After each squeeze of a hand press, its rocking head must not spring back. A toothed piece on the head rests on a dog in the base.

Datum: the head's pivot axis, head upright.
- It hangs on a 12 mm pin, 44 mm behind and 70 mm up, in a fork 20.6 mm wide whose floor is 25 mm behind the axis.
- The dog is 34 mm wide and pivots in the base, 94 behind and 11 up. It meets the teeth 30° above the horizontal, at up to 80 mm radius.
- The head rocks forward by 19° from a 16° backward lean. It must be held from about 5° to 18° of that travel, in steps of less than 4°.
- In the open position this piece also carries the head on a rib, 38 to 50 mm behind the axis and 6 mm above it.
- The bay is 38 mm wide.
- Holding moment: 830 Nm.
- One per machine, 2,000 a year.

The moment puts 830 Nm / 78 mm = 10.6 kN on a single tooth, so tooth width matters most. The rim is 34 mm wide, as wide as the dog, while the body is 20 mm to enter the fork. The flat contact left beside the root radius is about 1.1 mm deep, which gives some 280 MPa. That needs hard teeth: 42CrMo4, investment-cast to shape, with the teeth induction-hardened.

Six teeth, 2.8° apart, hold from 4.3° to 18.3°. They are 1.8 mm deep, with 0.6 mm radii at the roots against cracking. A last notch, as deep but without a ledge, takes the dog when the head is open.

The dog's thrust runs ahead of the hanging pin, by 4 to 5 mm at the first tooth to catch, and almost through it at the last. It therefore presses the flat back, which has 0.1 mm of clearance, against the fork's floor. A rounded heel of 8 mm radius lands on the rib.

CAD program (CadQuery, mm):

```python
"""Ratchet."""

import math
import cadquery as cq

DECK = 44
MAIN = (120, 38)
LEAN, ROCK = 16, 19  # back from upright when open
FORK_Y = 25
TAIL = (44, 70)
PIN_D = 12
TEETH, TOOTH_STEP, TOOTH_R, TOOTH_H, TOOTH_LAND, TOOTH_ROOT = 6, 2.8, 80, 2.4, 0.5, 0.6  # step and land in degrees
RATCHET_W = 20
TOOTH_W = 34
DOG_ANGLE = 30
DOG_SLACK = 0.7


def polar(radius, angle):
    return turned((radius, 0), angle)


def turned(point, angle):
    x, y = point
    c, s = math.cos(math.radians(angle)), math.sin(math.radians(angle))
    return (x * c - y * s, x * s + y * c)


def bearing(x, y):
    return math.degrees(math.atan2(y, x))


def acos(value):
    return math.degrees(math.acos(round(value, 12)))


def band(*circles):
    """The outline drawn anticlockwise round circles (x, y, radius); a negative radius is a hollow, 0 a corner."""
    runs = []
    for (ax, ay, ra), (bx, by, rb) in zip(circles, circles[1:] + circles[:1]):
        dx, dy = bx - ax, by - ay
        ox, oy = polar(1, bearing(dx, dy) - acos((ra - rb) / math.hypot(dx, dy)))
        runs.append(((ax + ox * ra, ay + oy * ra), (bx + ox * rb, by + oy * rb), rb))
    outline = cq.Workplane("YZ", origin=(-TOOTH_W / 2, 0, 0)).moveTo(*runs[0][0])
    for (_, b, radius), (c, *_) in zip(runs, runs[1:] + runs[:1]):
        outline = outline.lineTo(*b)
        if radius:
            outline = outline.tangentArcPoint(c, relative=False)
    return outline.close()


NOTCH = bearing(TOOTH_H, TOOTH_R * math.radians(TOOTH_STEP - TOOTH_LAND))  # between a ledge and the slope under it
SEATS = [ROCK - DOG_SLACK - k * TOOTH_STEP for k in range(TEETH)]  # how far the head has rocked when each ledge lies on the dog


def notch(angle, radius):
    """The centre of a circle that lies in the notch under a ledge."""
    return turned((TOOTH_R - TOOTH_H + radius / math.tan(math.radians(NOTCH / 2)), -radius), angle)


def ratchet_casting():
    """About the main pin. The dog's thrust passes ahead of its own pin and seats its back in the fork; when open, its heel lies on the base's rib."""
    heel, back = turned((45, DECK - MAIN[1] + 8), LEAN), FORK_Y + 0.1
    ledges = [DOG_ANGLE + LEAN - seat for seat in (*SEATS, 0)]  # the last notch has no ledge: its slope helps to keep the head open
    teeth = [
        corner
        for angle in ledges
        for corner in (
            (*polar(TOOTH_R, angle - TOOTH_STEP + TOOTH_LAND), 0),
            (*notch(angle, TOOTH_ROOT), -TOOTH_ROOT),
            (*polar(TOOTH_R, angle), 0),
        )
    ]
    outline = band(
        (*TAIL, 13),
        (back + 4, 48, 4),
        (back + 4, 30, 4),
        (*heel, 8),
        (*polar(TOOTH_R, ledges[0] - TOOTH_STEP - 1), 0),
        *teeth[:-1],
    )
    rim = band(
        (*polar(TOOTH_R - 9, ledges[-1] - 3), 3),
        (*polar(TOOTH_R - 9, 15), 3),
        (*polar(TOOTH_R + 9, 15), 3),
        (*polar(TOOTH_R + 9, ledges[-1] - 3), 3),
    )
    reach = (RATCHET_W / 2 + 1, TOOTH_R + 10, TOOTH_R + 10)
    return (
        cq.Workplane()
        .box(RATCHET_W, 3 * TOOTH_R, 3 * TOOTH_R)
        .union(rim.extrude(TOOTH_W))  # the teeth are wider than the fork
        .edges(cq.selectors.BoxSelector(tuple(-r for r in reach), reach))  # where the rim meets the web
        .fillet(1)
        .intersect(outline.extrude(TOOTH_W))
    )


pin_hole = cq.Workplane("YZ", origin=(-RATCHET_W, *TAIL)).circle(PIN_D / 2).extrude(2 * RATCHET_W)
ratchet = ratchet_casting().cut(pin_hole)

result = ratchet
```
